Four cameras in a recording head must keep their angles to each other after calibration. Design what they are mounted on.

Origin on the main lens's axis; x to the rear, y across, z up. All cameras seat on the plane x = 2 and look forward, with M2 screws:
- main: y = ±14, z = 0
- sides: y = ±42, z = ±8
- depth: y = ±15, z = 20.5

Behind it stand a processor board, on M2 posts at y = ±22.5, z = -6.5 and 18.5; a heat sink, M2 at y = ±15.5, z = 14.5; and a blower, M2 at y = ±15.5, z = -7.5. The heat sink spans y = ±13 and z = 7.5 to 30.5, and its open channels need a flat cover over that whole height. Camera leads pass to the rear at y = ±29.5, z = -1 and 13.

The neck below has its top at z = -15, with M3 threads at x = -7.5, y = ±17. The head's roof is screwed down at x = -8, y = ±29, z = 25.5. About 5 W of heat arises here. 250 a year.

One flat web carries all four cameras, so there is no joint between them that could shift. I cut it by laser from 2 mm 5052 sheet, which folds without cracking at an inner radius of 2 mm. A milled bracket would turn most of a block into chips.

The foot folds forward onto the neck, and two ears fold forward under the roof, so the web is held at top and bottom. Wings reach out to y = ±49 for the side cameras.

Sixteen M2 threads in the web and one in each ear are tapped after folding. Two millimetres give five turns, enough for light modules. The web's back closes the heat sink's channels, and the sheet itself spreads the heat; black anodising helps it to radiate.

Four 5.5 mm holes take grommets for the leads. Four more of 7 mm save mass and let the blower draw air past the cameras.

The model, in build123d:

```python
"""Sensor carrier. One bent plate for all cameras and boards: a web, a foot on the neck, and two ears under the roof."""

from build123d import *

UP = (Align.CENTER, Align.CENTER, Align.MIN)
DOWN = (Align.CENTER, Align.CENTER, Align.MAX)
SIDES = (-1, 1)
CLEAR = {2: 2.4, 2.5: 2.9, 3: 3.4, 4: 4.5}
SPIGOT_H = 8
NECK_SCREWS = [(-7.5, s * 17) for s in SIDES]
HEAD_BOTTOM = -23
TOP_SCREWS = [(-8, s * 29) for s in SIDES]
SIDE_LENS_Y = 42
WINDOW_Z = 20.5
WEB_X, CARRIER_T, CARRIER_R = 2, 2, 2
FLANGE_Z, FLANGE_HALF, FLANGE_FRONT = HEAD_BOTTOM + SPIGOT_H, 25, -13
EAR_Z, EAR_Y = 25.5, (23.5, 34.5)  # the carrier's two top ears
WING_HALF, WING_HALF_H, BROW_HALF, BROW_Z = 49, 11, 18, 31
MAIN_SCREWS = [(s * 14, 0) for s in SIDES]
WING_SCREWS = [(s * SIDE_LENS_Y, t * 8) for s in SIDES for t in SIDES]
DEPTH_SCREWS = [(s * 15, WINDOW_Z) for s in SIDES]
CAMERA_SCREWS = MAIN_SCREWS + WING_SCREWS + DEPTH_SCREWS
BOARD_Z = 6
BOARD_PITCH = (45, 25)
BOARD_SCREWS = [(s * BOARD_PITCH[0] / 2, BOARD_Z + t * BOARD_PITCH[1] / 2) for s in SIDES for t in SIDES]
WEB_BACK = WEB_X + CARRIER_T
CAMERA_SOCKET_PITCH, LEAD_HOLE_Y, LEAD_HOLE_D = 7, 29.5, 5.5
WEB_WINDOWS, WEB_WINDOW_D = [(s * 21.5, BOARD_Z + t * 4.5) for s in SIDES for t in SIDES], 7  # they lighten it, and let the blower draw air past the cameras
LEAD_HOLES = [(s * LEAD_HOLE_Y, BOARD_Z + t * CAMERA_SOCKET_PITCH) for s in SIDES for t in SIDES]
CHIP_Z = 14.5
BLOWER_Z = -5
LUG_Y = 15.5
SINK_SCREWS, BLOWER_SCREWS = ([(s * LUG_Y, z) for s in SIDES] for z in (CHIP_Z, BLOWER_Z - 2.5))
WEB_TAPS = CAMERA_SCREWS + BOARD_SCREWS + SINK_SCREWS + BLOWER_SCREWS


def span(xs, ys, zs, mode=Mode.ADD):
    """Adds or cuts a box between three pairs of coordinates."""
    add(Solid.make_box(*(max(p) - min(p) for p in (xs, ys, zs)), Plane((min(xs), min(ys), min(zs)))), mode=mode)


back, outer = WEB_BACK, CARRIER_R + CARRIER_T
with BuildPart() as carrier:
    with BuildSketch(Plane.XZ):
        Polygon((FLANGE_FRONT, FLANGE_Z), (back, FLANGE_Z), (back, EAR_Z), (FLANGE_FRONT, EAR_Z), align=None)
        fillet(vertices().group_by(Axis.X)[-1], outer)
        with Locations((WEB_X - 20, (FLANGE_Z + EAR_Z) / 2)):
            RectangleRounded(40, EAR_Z - FLANGE_Z - 2 * CARRIER_T, CARRIER_R, mode=Mode.SUBTRACT)
    extrude(amount=EAR_Y[1], both=True)
    for s in SIDES:
        span((WEB_X, back), (s * FLANGE_HALF, s * WING_HALF), (-WING_HALF_H, WING_HALF_H))
        span((FLANGE_FRONT, back), (s * FLANGE_HALF, s * WING_HALF), (FLANGE_Z, -WING_HALF_H), Mode.SUBTRACT)
    span((FLANGE_FRONT, back), (-EAR_Y[0], EAR_Y[0]), (EAR_Z - outer, EAR_Z), Mode.SUBTRACT)
    span((WEB_X, back), (-BROW_HALF, BROW_HALF), (EAR_Z - outer, BROW_Z))
    with BuildSketch(Plane.YZ.offset(WEB_X)):
        with Locations(*WEB_TAPS):
            Circle(1)
        with Locations(*LEAD_HOLES):
            Circle(LEAD_HOLE_D / 2)
        with Locations(*WEB_WINDOWS):
            Circle(WEB_WINDOW_D / 2)
    extrude(amount=CARRIER_T, mode=Mode.SUBTRACT)
    with Locations(*[(x, y, FLANGE_Z) for x, y in NECK_SCREWS]):
        Cylinder(CLEAR[3] / 2, CARRIER_T, align=UP, mode=Mode.SUBTRACT)
    with Locations(*[(x, y, EAR_Z) for x, y in TOP_SCREWS]):
        Cylinder(1, CARRIER_T, align=DOWN, mode=Mode.SUBTRACT)

result = carrier.part
```
